- Outer housing and handle of a plug-in surge arrester cartridge, pulled out by hand. Positions are x forward from the plug's rear face, y and z from its middle.
- Socket: two arms, 45.2 mm apart in z at x 0; each opens by 0.5° toward the front, which makes 45.5 mm at the notches. The upper arm ends at x 29.7, the lower at x 24.7. Lips fill its four corners beyond y 7.35 and z 20.55, up to x 18.5. Each arm has a notch at x 12.5 to 15.1, on the side y > 0.75.
- The plug must stay in under 27 N and come out by hand below 100 N. The electrical contacts provide about 30 N.
- Inside is a frame, 36.6 mm high, 14 mm wide and 52.3 mm long, pushed in from the rear. Its rear wall, 40.8 mm high and 14.9 mm wide, takes up x 0 to 1 behind the cap; a flange on it, 37.8 mm high and 14.9 mm wide, reaches into the cap up to x 2. Two sprung barbs on it, 8 mm wide, need catches at x 10 to 13, 21.6 mm from the middle.
- A red flag behind the front, at z 15 to 18.3, must be visible when raised.
- Room: 18 mm wide, 70 mm long. Flame-retardant; 40,000 a year.

It is a five-sided box that must insulate, resist flame and flex: an injection moulding in glass-filled PBT. A long slide forms the inside from the rear. Side walls are 1.2 mm at the rear and, with the slide's draft, 1.7 mm at the front; the front is 1.5 mm.

The outside is 45 × 17.5 mm and ends at x 57.1. The rear corners are cut back for the socket's lips, and the rear rim is chamfered to find its way in.

Slots free a tongue at top and bottom, about 1 mm thick and rooted at x 24.7. Each carries a 0.7 mm bump that clicks into an arm's notch. Pressing it in by 0.5 mm, 10.4 mm from the root, strains the tongue by 1.5 × 1 × 0.5 / 10.4² = 0.7 %. The slopes are 45° going in and 35° coming out. I estimate 55 to 70 N with the contacts; a test must confirm it.

Two windows catch the frame's barbs. Five ribs in a shallow dish, above and below, give the fingers grip. A 6.5 × 2.7 mm opening shows the flag.

CAD program (CadQuery, mm):

```python
"""Plug cap."""

from math import asin, cos, pi, radians, sin, tan
import cadquery as cq

WIDTH = 17.5
WALL = 1.5
DRAFT = 0.5
HALF = WIDTH / 2
PLUG_H = 45
REBATE_Y = 7.2
REBATE_Z = 20.4
LEAD_IN = 30                                          # degrees; chamfers on the rear rim that guide the plug into its socket
CAP_X, CAP_L, CAP_BULGE, CAP_WALL, CAP_ROOM_Z = 1, 57.1, 1, 1.2, 19
REBATE_END, SLOT_Z, SLOT_END = 24.7, (20.2, 21.5), 54.2
GRIP_X, GRIP_PITCH, GRIP_RIBS, DISH_R, DISH_DEPTH = 36.8, 2.5, 5, 90, 0.3
SIGHT_W, SIGHT_Z = 6.5, (15.7, 18.5)
SNAP_X = (10, 13)
SNAP_Z = (20, 21)
DETENT_X = 14.1
DETENT_Y = (1.3, 6.8)
DETENT_H = 0.7
DETENT_CREST = 0.3
DETENT_FLANKS = (45, 35)
FRONT_R = (PLUG_H / 2) ** 2 / (2 * CAP_BULGE)
CORNER_R = 2

top = PLUG_H / 2


def block(x, y, z):
    return (cq.Workplane("XY")
            .box(abs(x[1] - x[0]), abs(y[1] - y[0]), abs(z[1] - z[0]))
            .translate((sum(x) / 2, sum(y) / 2, sum(z) / 2)))


def drafted_block(x, z, y, angle=DRAFT):
    """A block with the section x by z at y[0]; it narrows toward y[1]."""
    width, height = abs(x[1] - x[0]), abs(z[1] - z[0])
    inset = abs(y[1] - y[0]) * tan(radians(angle))
    return (cq.Workplane("XZ", origin=(sum(x) / 2, y[0], sum(z) / 2))
            .rect(width, height)
            .workplane(offset=y[0] - y[1])
            .rect(width - 2 * inset, height - 2 * inset)
            .loft(ruled=True))


def drafted_pin(x, z, radius, length, angle=DRAFT):
    """A round pin along y; it narrows from the middle toward both ends."""
    end_radius = radius - length * tan(radians(angle))
    pin = cq.Workplane(obj=cq.Solid.makeCone(radius, end_radius, length, cq.Vector(x, 0, z), cq.Vector(0, 1, 0)))
    return pin.union(pin.mirror("XZ"))


def both(size):
    return -size, size


def lead_in(x, v, way, depth):
    """What a chamfer takes off the corner (x, v) of a piece that lies toward way = (+-1, +-1) of it."""
    run = depth / tan(radians(LEAD_IN))
    corners = [(-1, -1), (run + 1 / tan(radians(LEAD_IN)), -1), (0, depth), (-1, depth)]
    return [(x + way[0] * a, v + way[1] * b) for a, b in corners]


def outline(y):
    """The cap's drafted outline at y, with rounded front corners."""
    inset = y * tan(radians(DRAFT))
    front_x = CAP_L - FRONT_R
    angle = asin((top - CORNER_R) / (FRONT_R - CORNER_R))
    corner_x = front_x + (FRONT_R - CORNER_R) * cos(angle)
    middle = (angle + pi / 2) / 2
    r = CORNER_R - inset
    mid_x, mid_z = corner_x + r * cos(middle), top - CORNER_R + r * sin(middle)
    end_x, end_z = front_x + (FRONT_R - inset) * cos(angle), (FRONT_R - inset) * sin(angle)
    return (cq.Workplane("XZ", origin=(0, y, 0))
            .moveTo(CAP_X + inset, inset - top)
            .lineTo(corner_x, inset - top)
            .threePointArc((mid_x, -mid_z), (end_x, -end_z))
            .threePointArc((CAP_L - inset, 0), (end_x, end_z))
            .threePointArc((mid_x, mid_z), (corner_x, top - inset))
            .lineTo(CAP_X + inset, top - inset)
            .close()
            .val())


def cap_room():
    """The inside of the cap."""
    front = (cq.Workplane("XZ")
             .center(CAP_L - FRONT_R, 0)
             .circle(FRONT_R - WALL)
             .extrude(HALF, both=True))
    rear = (cq.Workplane("YZ", origin=(CAP_X, 0, 0))
            .rect(2 * (REBATE_Y - CAP_WALL), 2 * (SNAP_Z[1] + 0.2))
            .extrude(REBATE_END - CAP_X - CAP_WALL, taper=DRAFT))
    return (cq.Workplane("YZ", origin=(CAP_X, 0, 0))
            .rect(WIDTH - 2 * CAP_WALL, 2 * CAP_ROOM_Z)
            .extrude(CAP_L, taper=DRAFT)
            .intersect(front)
            .union(rear)
            .union(block((CAP_L - 4, CAP_L), both(SIGHT_W / 2), (SIGHT_Z[0], SIGHT_Z[1] - 0.1))))


half_cap = cq.Workplane(obj=cq.Solid.makeLoft([outline(0), outline(HALF)], True))
cap = half_cap.union(half_cap.mirror("XZ"))
cap = cap.faces("|Y").edges().filter(lambda e: e.Center().x > CAP_X + 1).fillet(0.4)

# grips: ribs in a shallow dish
for z in both(top - DISH_DEPTH + DISH_R):
    cap = cap.cut(drafted_pin(GRIP_X, z, DISH_R, HALF, -DRAFT))
for i in range(GRIP_RIBS):
    for z in both(top - DISH_DEPTH):
        cap = cap.union(drafted_pin(GRIP_X + (i - (GRIP_RIBS - 1) / 2) * GRIP_PITCH, z, 0.6, HALF - 0.6))

# slots under the grips, and windows for the frame's barbs
openings = [
    ((REBATE_END + 5.2, SLOT_END), SLOT_Z),
    ((REBATE_END + 1.4, SLOT_END), (-SLOT_Z[1], -SLOT_Z[0])),
    (SNAP_X, (SNAP_Z[1], top + 1)),
    (SNAP_X, (-SNAP_Z[1], -top - 1)),
]
for x, z in openings:
    for y in both(HALF):
        cap = cap.cut(drafted_block(x, z, (0, y), -DRAFT))

for sy in (-1, 1):
    for sz in (-1, 1):
        cap = cap.cut(block((0, REBATE_END), (sy * REBATE_Y, sy * HALF), (sz * REBATE_Z, sz * top)))
    cap = cap.cut(block((REBATE_END + 1.4, REBATE_END + 3.6), (sy * (HALF - 3), sy * HALF), (REBATE_Z, top)))
    # slots that free the detents' tongues
    for s in (-1, 1):
        cap = cap.cut(drafted_block((SNAP_X[1] - 1, REBATE_END), (s * REBATE_Z, s * (SLOT_Z[1] + 0.05)),
                                    (sy * REBATE_Y, 0)))

# detent bumps
lead, hold = ((DETENT_H + 0.3) / tan(radians(angle)) for angle in DETENT_FLANKS)
detent = (cq.Workplane("ZX", origin=(0, DETENT_Y[0], 0))
          .polyline([(top - 0.3, DETENT_X + DETENT_CREST + hold), (top + DETENT_H, DETENT_X + DETENT_CREST),
                     (top + DETENT_H, DETENT_X), (top - 0.3, DETENT_X - lead)])
          .close()
          .extrude(DETENT_Y[1] - DETENT_Y[0], taper=DRAFT))
cap = cap.union(detent).union(detent.mirror("XY"))

# lead-in round the rear rim
for s in (-1, 1):
    cap = cap.cut(cq.Workplane("XZ")
                  .polyline(lead_in(CAP_X, s * top, (1, -s), 0.4))
                  .close()
                  .extrude(HALF, both=True))
    for z in (REBATE_Z, -top):
        cap = cap.cut(cq.Workplane("XY", origin=(0, 0, z))
                      .polyline(lead_in(CAP_X, s * REBATE_Y, (1, -s), 0.6))
                      .close()
                      .extrude(top - REBATE_Z))

result = cap.cut(cap_room())
```
